Design the tube that carries one row of six suction cups in a vacuum egg lifter. Five go in each, 10,000 a year. Datum: the tube's axis, at mid-length.

- Cups below, at y ±24, ±72 and ±120. Their soft necks have a 7 mm bore, 15 deep, and end 10 mm below the axis.
- Hanger sliders at y −112 and 82, seated 9 mm above the axis, with 3.2 mm holes at x ±12.5 and a 4.2 mm hole between. Two of the five tubes have only the slider at −112; the links carry their other end.
- An air tee at y −24: flat base 13 mm above the axis, spigot 9 × 2.8, holes 12 mm to each side along the tube.
- Links at y ±97, above and below, seated 9.5 mm from the axis. Two 2.2 mm eyes share each place, bored 7.25 and 5.05, and swing 31°.

Both ends must open for rinsing, and residue must show. A soft plug closes each end: 13.2 mm across, with two 13.7 mm sealing ribs, 11 deep. An uncovered cup may draw at most 0.12 l/s at 20 kPa. Each egg pulls 1.8 N. It gets wet and may be dropped 0.9 m.

Residue must show and the tube may fall, so it is clear polycarbonate. Moulding forms all the connections together.

The barrel is 17 mm across and 278 long. Two cores leave by the ends, so the bore tapers from 13 mm to 10.3 mm in the middle; the barrel wall is 2 mm at the ends, but only 0.9 mm is left under a tee screw's hole and 1.7 mm over the end spigots' bores. Six eggs, 10.8 N, stress it by less than 1 MPa.

Each cup stretches over a 7.7 mm spigot with two 8.5 mm barbs. A 1 mm hole above the spigot's bore limits an uncovered cup to about 0.11 l/s.

The link pegs are stepped, 7 then 4.8 mm, each step 2.4 high, so each eye has its own bearing and room to turn. They are cored to avoid thick plastic.

Ears on a web take the slider's tapping screws beside the barrel, and a 4 mm dowel locates it. The tee's seat has an O-ring groove, and its screw holes end above the bore, so they cannot leak.

The part in CadQuery (millimetres):

```python
"""Row tube."""

import cadquery as cq
from math import radians, tan

DRAFT = 1  # outer faces of mouldings
CORE_DRAFT = 0.55  # long cores
CUP_PITCH, CUPS_IN_ROW = 48, 6
CUP_Y = [CUP_PITCH * (k - (CUPS_IN_ROW - 1) / 2) for k in range(CUPS_IN_ROW)]
CUP_H = 43
TUBE_Z, TUBE_D, TUBE_L, TUBE_BORE = 53, 17, 278, 13
SPIGOT_D, SPIGOT_BARB_D, SPIGOT_L, SPIGOT_BORE, SPIGOT_COLLAR_D = 7.7, 8.5, 11.5, 4, 10.5
RESTRICTOR_D = 1  # keeps the vacuum when eggs are missing
LINK_Y, PAD_Z = 97, 9.5  # the links pass 1 mm clear of the rails that the hanger sliders run in
PEG_LOW_D, PEG_HIGH_D, PEG_STEP, PEG_CORE_D, PEG_LEAD = 7, 4.8, 2.4, 2.2, 0.4
EAR_X, EAR_D, EAR_TOP, EAR_DROP, EAR_WEB = 12.5, 8.5, 9, 2.5, 2.5
DOWEL_D, DOWEL_H = 4, 1.5  # locates the slider
PORT_Y, PORT_TOP, PORT_BOSS_D = CUP_Y[2], 13, 16
PORT_THROAT = 8
TEE_BOSS_D, TEE_BOSS_TIE = 7.2, 4  # the tee's screws end in these bosses, above the bore
PILOT_D = 2.5  # for ST2.9 screws in polycarbonate
RAIL_LIP = 1.5
RAIL_Z = 67
FRONT_Y, REAR_Y = -112, 82
SLIDER_Z = TUBE_Z + EAR_TOP
SLIDER_HEAD_H = 3
SLIDE_PLAY = 0.2  # on each face
SLIDER_HEAD_Z = RAIL_Z + RAIL_LIP + SLIDE_PLAY - SLIDER_Z
SLIDER_H = SLIDER_HEAD_Z + SLIDER_HEAD_H
SLIDER_SCREW_L, TEE_SCREW_L = 16, 8
GLAND_H = 1.15
GLAND_W = 2
LINK_W = 11
TEE_SCREW_Y = 12
TEE_EAR_H = 2
TEE_SPIGOT_D, TEE_SPIGOT_L = 9, 2.8


def lean(length, angle=DRAFT):
    """What a drafted face gains over its length."""
    return length * tan(radians(angle))


def discs(diameter, places, z=0):
    """A sketch of equal circles."""
    return cq.Workplane("XY", origin=(0, 0, z)).pushPoints(places).circle(diameter / 2)


def barbs(start, length, root, crest):
    """Radius and position along a hose tail with two barbs, from its shoulder to its tip."""
    step = length / 3
    return [(root / 2, start), (root / 2, start + step - 0.4), (crest / 2, start + step), (root / 2, start + 2 * step - 0.4), (crest / 2, start + 2 * step), (root / 2 - 0.1, start + length)]


def tube_bore():
    """The bore is drawn to both ends."""
    half = TUBE_L / 2
    points = [(0, -half), (TUBE_BORE / 2, -half), (TUBE_BORE / 2 - lean(half, CORE_DRAFT), 0), (TUBE_BORE / 2, half), (0, half)]
    return cq.Workplane("XY").polyline(points).close().revolve(360, (0, 0, 0), (0, 1, 0))


cups, pegs = [(0, y) for y in CUP_Y], [(0, -LINK_Y), (0, LINK_Y)]
hangers = [(0, FRONT_Y), (0, REAR_Y)]
ears = [(x, y) for x in (-EAR_X, EAR_X) for y in (FRONT_Y, REAR_Y)]
tee_screws = [(0, PORT_Y - TEE_SCREW_Y), (0, PORT_Y + TEE_SCREW_Y)]
port = [(0, PORT_Y)]
collar = TUBE_Z - CUP_H

tube = cq.Workplane("XZ").circle(TUBE_D / 2).extrude(TUBE_L / 2, both=True)

# barbed spigots for the cups
tube = tube.union(discs(SPIGOT_COLLAR_D, cups).extrude(-collar, taper=DRAFT))
spigot = (
    cq.Workplane("XZ")
    .polyline([(r, -z) for r, z in [(0, collar), *barbs(collar, SPIGOT_L, SPIGOT_D, SPIGOT_BARB_D), (0, collar + SPIGOT_L)]])
    .close()
    .revolve(360, (0, 0, 0), (0, 1, 0))
)
for x, y in cups:
    tube = tube.union(spigot.translate((x, y, 0)))

# stepped pegs for the links, above and below
for way in (1, -1):
    tube = tube.union(discs(LINK_W, pegs).extrude(way * PAD_Z, taper=DRAFT))
    for diameter, foot in ((PEG_LOW_D, PAD_Z), (PEG_HIGH_D, PAD_Z + PEG_STEP)):
        tube = tube.union(discs(diameter, pegs, way * foot).extrude(way * (PEG_STEP - PEG_LEAD)))
        tube = tube.union(discs(diameter, pegs, way * (foot + PEG_STEP - PEG_LEAD)).extrude(way * PEG_LEAD, taper=45))
    tube = tube.cut(discs(PEG_CORE_D, pegs, way * (PAD_Z + 2 * PEG_STEP)).extrude(-way * (2 * PEG_STEP + 1), taper=DRAFT))

# hangers: two ears on a web, and a dowel
tube = (
    tube.union(discs(EAR_D, ears).extrude(EAR_TOP, taper=DRAFT))
    .union(discs(EAR_D, ears).extrude(-EAR_DROP, taper=30))
    .union(cq.Workplane("XY").pushPoints(hangers).rect(2 * EAR_X, EAR_WEB + 2 * lean(EAR_TOP)).extrude(EAR_TOP, taper=DRAFT))
    .union(discs(DOWEL_D, hangers, TUBE_D / 2 - 1).extrude(EAR_TOP + DOWEL_H - TUBE_D / 2 + 1))
    .cut(discs(PILOT_D, ears, EAR_TOP).extrude(SLIDER_H - SLIDER_SCREW_L - 1.5, taper=CORE_DRAFT))
)

# seat of the tee, with its O-ring gland
tube = (
    tube.union(discs(PORT_BOSS_D, port).extrude(PORT_TOP, taper=DRAFT))
    .union(discs(TEE_BOSS_D, tee_screws).extrude(PORT_TOP, taper=DRAFT))
    .union(cq.Workplane("XY").pushPoints(port).rect(TEE_BOSS_TIE, 2 * TEE_SCREW_Y).extrude(PORT_TOP, taper=DRAFT))
    .cut(discs(PILOT_D, tee_screws, PORT_TOP).extrude(TEE_EAR_H - TEE_SCREW_L - 0.6, taper=CORE_DRAFT))
    .cut(discs(TEE_SPIGOT_D + 2 * GLAND_W, port, PORT_TOP).extrude(-GLAND_H))
    .cut(discs(TEE_SPIGOT_D + 0.2, port, PORT_TOP).extrude(-(TEE_SPIGOT_L + 0.3)))
    .cut(discs(PORT_THROAT, port, PORT_TOP).extrude(-PORT_TOP, taper=DRAFT))
)

# the bore, and the way to each cup
tube = (
    tube.cut(tube_bore())
    .cut(discs(SPIGOT_BORE, cups, -collar - SPIGOT_L).extrude(collar + SPIGOT_L - TUBE_D / 2 + 0.5, taper=DRAFT))
    .cut(discs(RESTRICTOR_D, cups).extrude(-collar))
)

result = tube
```
